- Middle section of a waterproof steering servo's housing. It holds the motor, sheds its heat (1.6 W steady, 15 W for 3 s) and keeps two covers 22.3 mm apart.
- Datum: centre of the lower cover's face; x lengthwise, z up; mm.
- Motor can: 17 diameter, axis x -10.6, z 1.5 to 20.5.
- Lower cover's lip: 38.2 x 18.0, corner radius 1.75, 1.1 high. A circuit board 1.0 thick lies on it, x -1.4 to 19.
- Gear deck above: same outline, underside at z 20.5.
- Angle sensor: x 10.3, 17.4 across y, z 12.5 to 17.3.
- Four 1.7 screws pass at (±17.35, ±7.25), clamping with about 100 N each.
- A 0.7 seal cord lies against each end face.
- Outside: must enter a 41.2 x 21 tray.
- Wet mud; 50,000 a year.

Heat and wet settle the material: anodised 6063 aluminium. Everything inside runs straight through in z, so an extrusion gives it all at once; it is then sawn, recessed at both ends and bored for the motor.

- The outline is 40.7 x 20.5, which leaves 0.5 in the tray.
- A 17.1 bore leaves 0.05 a side round the can, for heat-conducting silicone. A 1.3 web parts it from the bay for sensor and wiring.
- The screw channels, 3.1 wide, open diagonally into bore or bay. The die then needs no slender pins for them.
- Both recesses are 38.3 x 18.1, 0.05 a side over the spigots. The upper is 1.8 deep; the lower, 2.25, takes lip and board with 0.15 to spare.
- A 1.2 rim stays round them as the seal's face. Only the outer edge of the upper rim is chamfered, since the cord lies at the inner one.

CAD program (build123d, mm):

```python
"""Middle case."""

import math
from build123d import *

LENGTH, WIDTH, CORNER_R = 40.7, 20.5, 0.8
CASE_H = 22.3
PLAY = 0.05  # a side at the spigots; the board has three times this above it
X_OUT = 10.3
X_MID = X_OUT - 11.6
X_MOTOR = X_MID - 9.3
CASE_EDGE = 0.2
SCREW_INSET = 3.0
WALL, SEAT_WALL, CHANNEL_D = 1.3, 1.2, 3.1
BAY_CHAMFER, BAY_R, LIP_R = 5.0, 1.0, 0.4
CRADLE_D = 17.1
SEAT_L, SEAT_W = LENGTH - 2 * SEAT_WALL, WIDTH - 2 * SEAT_WALL
SCREW_X, SCREW_Y = LENGTH / 2 - SCREW_INSET, WIDTH / 2 - SCREW_INSET
SEAT_R = SEAT_W / 2 - SCREW_Y
CORNERS = [(sx * SCREW_X, sy * SCREW_Y) for sx in (1, -1) for sy in (1, -1)]
DECK_SINK = 1.8
LIP_H = 1.1
BOARD_T = 1.0
BOARD_SINK = LIP_H + BOARD_T + 3 * PLAY


def level(z):
    return Plane.XY.offset(z)


def case_section(cradle_d=CRADLE_D):
    """The extruded section of the middle case."""
    with BuildSketch() as bay:
        Rectangle(LENGTH - 2 * WALL, WIDTH - 2 * WALL)
        chamfer(bay.vertices().group_by(Axis.X)[-1], BAY_CHAMFER)
        with Locations((X_MOTOR, 0)):
            Circle(CRADLE_D / 2 + WALL, mode=Mode.SUBTRACT)
            Rectangle(LENGTH, WIDTH, align=(Align.MAX, Align.CENTER), mode=Mode.SUBTRACT)
        fillet(bay.vertices().group_by(Axis.X)[0], BAY_R)
    with BuildSketch() as section:
        RectangleRounded(LENGTH, WIDTH, CORNER_R)
        add(bay.sketch, mode=Mode.SUBTRACT)
        with Locations((X_MOTOR, 0)):
            Circle(cradle_d / 2, mode=Mode.SUBTRACT)
        for x, y in CORNERS:
            inward = (x - math.copysign(CHANNEL_D, x), y - math.copysign(CHANNEL_D, y))
            SlotCenterPoint(((x + inward[0]) / 2, (y + inward[1]) / 2), (x, y), CHANNEL_D, mode=Mode.SUBTRACT)
        lips = [v for v in section.vertices() if abs(v.X) < SCREW_X + 0.5 and abs(v.Y) < SCREW_Y + 0.5
                and any(CHANNEL_D / 2 + 0.1 < math.dist((v.X, v.Y), corner) < CHANNEL_D for corner in CORNERS)]
        fillet(lips, LIP_R)
    return section.sketch


with BuildPart() as case:
    extrude(case_section(), CASE_H)
    # Seats for the deck above, and for the board and the bottom cover's lip below
    for z, depth in ((CASE_H, -DECK_SINK), (0, BOARD_SINK)):
        with BuildSketch(level(z)):
            RectangleRounded(SEAT_L, SEAT_W, SEAT_R)
        extrude(amount=depth, mode=Mode.SUBTRACT)
    # Only the rim's outer edge is chamfered: the seal lies at the inner one
    chamfer(case.faces().sort_by(Axis.Z)[-1].outer_wire().edges(), CASE_EDGE)

result = case.part
```
